A palletizer's mast is turned by a pinion that meshes with a slewing ring 340 mm away, and this part carries the pinion's gearbox on the base and encloses the pinion. Heights count from the floor of a 250 mm recess, 2.5 deep, in the base's deck, which has five M10 threads on a 229 circle at 0, ±55 and ±110 degrees from the line away from the ring; the gearbox stands at 97 with a 130 spigot and M10 screws on a 130 square, the 200 mm pinion turns between 12 and 68, and the ring's teeth (250 radius) and the mast's foot (256 radius, from 75 to 94.5) sweep past. The teeth push with up to 8.7 kN at height 40, they need grease from outside through an M8x1 nipple, and 24 cases are needed a year.

The case has to hold the gearbox square to the deck and still let the ring's teeth in. A round body does most of this, so I turn it from S355 hollow bar. The outside fits the recess with 0.15 of play, which sets the gears' centres without dowels.

The 208 bore clears the pinion by 4 a side. It leaves a wall of 21, enough for the five long M10 screws to pass down inside it. The roof is 20 thick, bored 130 for the gearbox's spigot and tapped for its screws.

The side toward the ring is milled away to a radius of 259 about the ring's axis. That clears the mast's foot by 3 and the teeth by 9, and leaves 16 of roof beside the spigot. The tooth force acts only 57 below the gearbox's face, so the tilting moment stays near 0.5 kN m. A tapped hole through the wall at height 40 takes the nipple and greases the middle of the teeth.

CAD program (CadQuery, mm):

```python
"""Gear case."""

import math
import cadquery as cq

CLEAR = {3: 3.4, 4: 4.5, 5: 5.5, 6: 6.6, 8: 9, 10: 11, 12: 13.5, 20: 22}
PLATE = 20  # the roof's thickness
CASE_PLAY = 0.15
SLEW_MODULE = 5
RING_TEETH = 98
SLEW_TEETH = 38
SLEW_CENTRES = SLEW_MODULE * (RING_TEETH + SLEW_TEETH) / 2
CASE_D, CASE_BORE, CASE_H, CASE_CUT_R, CASE_PCD = 250, 208, 97, 259, 229
CASE_BOLT_ANGLES = (-110, -55, 0, 55, 110)
BOX_SPIGOT = 130
BOX_HOLES = 130
CASE_NIPPLE_ANGLE = 27.5
UP = (0, 0, 1)


def polar(r, angle):
    return r * math.cos(math.radians(angle)), r * math.sin(math.radians(angle))


CASE_HOLES = [polar(CASE_PCD / 2, a) for a in CASE_BOLT_ANGLES]
CASE_NIPPLE_SEAT = cq.Plane(
    origin=(*polar(CASE_D / 2, CASE_NIPPLE_ANGLE), 40),
    xDir=UP,
    normal=(*polar(1, CASE_NIPPLE_ANGLE), 0),
)

bore = cq.Workplane("XY").circle(CASE_BORE / 2).extrude(CASE_H - PLATE)
slew_cut = cq.Workplane("XY").center(-SLEW_CENTRES, 0).circle(CASE_CUT_R).extrude(CASE_H)
nipple = cq.Workplane(CASE_NIPPLE_SEAT).circle(8 / 2).extrude(-((CASE_D - CASE_BORE) / 2 + 1))

case = (
    cq.Workplane("XY")
    .circle((CASE_D - CASE_PLAY) / 2)
    .circle(BOX_SPIGOT / 2)
    .extrude(CASE_H)
    .cut(bore)
)
case = case.faces("<Z").edges(cq.selectors.RadiusNthSelector(0)).chamfer(1)
case = case.faces("<Z").edges(cq.selectors.RadiusNthSelector(-1)).chamfer(0.5)
case = case.faces(">Z").edges(cq.selectors.RadiusNthSelector(-1)).chamfer(2)
case = case.faces(">Z").edges(cq.selectors.RadiusNthSelector(0)).chamfer(1)

case = (
    case.cut(slew_cut)
    .faces(">Z")
    .workplane(origin=(0, 0, CASE_H))
    .pushPoints(CASE_HOLES)
    .hole(CLEAR[10])
    .faces(">Z")
    .workplane(origin=(0, 0, CASE_H))
    .rarray(BOX_HOLES, BOX_HOLES, 2, 2)
    .hole(10)
    .cut(nipple)
)

result = case
```
